- Front cross-member of the base frame of a clean-room machine on casters. It joins the two side members and carries the hinge of the front panel.
- Datum: x from the machine's centre, y back from the cabinet's front, z up from the floor.
- Side members: 304 tube laid flat, 50 wide, 25 high, 2 wall, z 75 to 100. Their front ends are cut at 45°, from the outer corners at x ±224.5, y 74.
- On top lies a 6 mm plastic floor, and on that a 1.5 mm hinge leaf. Six M5 screws hold both from above, at y 99 and x ±36, ±108, ±180. Nothing may stand above z 100.
- Load: panel and controller, about 8 kg, plus 100 N from someone leaning on them.
- Wiped down often; 200 a year.

The side members settle most of this part: the same 50 x 25 x 2 tube in 304 lies flush with them and welds to them. It is sawn at 45° at both ends, 449 mm long in front and 349 mm behind, so no open tube end is left to collect dirt.

Strength has room to spare. 180 N in the middle gives 180 × 449 / 4 = 20 N m, and on about 2,000 mm³ at a drilled section that is 10 MPa.

The hinge screws need more thread than the wall offers: 2 mm is only two and a half turns of M5. Six holes of 7.1 mm therefore take blind rivet nuts. They pass through the upper wall only, and are countersunk to 9 mm so that the nuts' heads sink in and the floor lies flat.

The part in OpenSCAD (millimetres):

```openscad
// Base front. The origin is on the tube's centre line, level with the tip of its left mitre, at the machine's x -224.5, y 99, z 87.5.
// Here z runs to the machine's right, x to its rear and y up.

$fn = 96;

TUBE_W = 50;
TUBE_H = 25;
TUBE_R = 3;
TUBE_WALL = 2;
FRAME_X = 212.5;
RIVET_NUT_D = 7;
RIVET_NUT_HOLE = 7.1;
RIVET_NUT_HEAD = 9;
WALL = 12;
PIANO_SCREW_XS = [-180, -108, -36, 36, 108, 180];
SIDE_X = FRAME_X + WALL;
eps = 0.01;

module rounded_rectangle(w, h, r) {
    offset(r) square([w - 2 * r, h - 2 * r], center = true);
}

// Rectangular tube along z, mitred at both ends; its long side is -x.
module frame_tube(length, wide = TUBE_W) {
    intersection() {
        translate([0, 0, -eps])
            linear_extrude(length + 2 * eps)
                difference() {
                    rounded_rectangle(wide, TUBE_H, TUBE_R);
                    rounded_rectangle(wide - 2 * TUBE_WALL, TUBE_H - 2 * TUBE_WALL, TUBE_R - TUBE_WALL);
                }
        rotate([90, 0, 0])
            linear_extrude(TUBE_H + 2, center = true)
                polygon([
                    [-wide / 2 - eps, -eps],
                    [wide / 2 + eps, wide + eps],
                    [wide / 2 + eps, length - wide - eps],
                    [-wide / 2 - eps, length + eps]
                ]);
    }
}

// Through one wall of a tube, countersunk for flush rivet nuts.
module rivet_hole() {
    sink = (RIVET_NUT_HEAD - RIVET_NUT_D) / 2;
    translate([0, 0, -sink])
        cylinder(h = sink + eps, r1 = RIVET_NUT_D / 2, r2 = RIVET_NUT_HEAD / 2 + eps);
    translate([0, 0, -TUBE_WALL - eps])
        cylinder(h = TUBE_WALL + eps, d = RIVET_NUT_HOLE);
}

difference() {
    frame_tube(2 * SIDE_X);
    for (x = PIANO_SCREW_XS)
        translate([0, TUBE_H / 2, SIDE_X + x])
            rotate([-90, 0, 0])
                rivet_hole();
}
```
